The drive column of a cassette elevator is open at the back. A greased ball screw turns inside, in a cleanroom with air flowing downward. We need a cover that keeps grease and fingers apart and comes off quickly for service, about twice a year.

Heights start at the base plate's top. Two upright ribs, 12 mm thick and centred at x ±64, present their rear edges in one plane. Each has M3 threads at 28, 218 and 408 mm. The column's top plate has its underside at 423 mm and overhangs the ribs by 2 mm to the rear. It is shifted sideways and fore and aft by up to 0.8 mm when the screw is set, so the cover must not touch it. An optical fibre crosses 4 mm behind the ribs. The cover will be wiped with diluted isopropanol.

Nothing loads this cover, so a flat sheet is enough. Stainless 304, 1 mm thick, needs no coating against wiping, and it is laser-cut with no folds.

It is 140 mm wide, the full width over both ribs, so it lies against their whole edges. It runs from 2 mm above the base to 0.5 mm under the top plate. That plate can then be shifted without catching it, and its overhang covers the upper gap against falling dirt.

Six 3.4 mm holes match the ribs' threads. With low button-head screws, 1.65 mm high, the cover and heads stand 2.65 mm behind the ribs and clear the fibre.

The corners have a 2 mm radius, since the cover is handled at every service.

The model, in FreeCAD:

```python
"""Rear cover.

z = 0 is the cover's lower edge, 2 mm above the base plate's top; y = 0 lies on the ribs, and +y points to the rear.
The heights column_top and rear_cover_* count from the base plate's underside, 12 mm below its top.
"""

import FreeCAD as App
import Part
from FreeCAD import Vector

SIDES = (-1, 1)
CLEARANCE = {3: 3.4, 4: 4.5, 5: 5.5, 6: 6.6}
thin_sheet = 1
corner_r = 2
column_top = 435
column_rib_x, column_rib_t = 64, 12
column_side = column_rib_x + column_rib_t / 2
rear_cover_z0, rear_cover_z1, rear_cover_zs = 14, column_top - 0.5, (40, 230, 420)

cover = Part.makeBox(2 * column_side, thin_sheet, rear_cover_z1 - rear_cover_z0, Vector(-column_side, 0, 0))
corners = [e for e in cover.Edges if abs(e.Length - thin_sheet) < 1e-6]
cover = cover.makeFillet(corner_r, corners)

holes = [
    Part.makeCylinder(CLEARANCE[3] / 2, thin_sheet, Vector(s * column_rib_x, 0, z - rear_cover_z0), Vector(0, 1, 0))
    for s in SIDES for z in rear_cover_zs
]

result = cover.cut(holes)
Part.show(result)
```
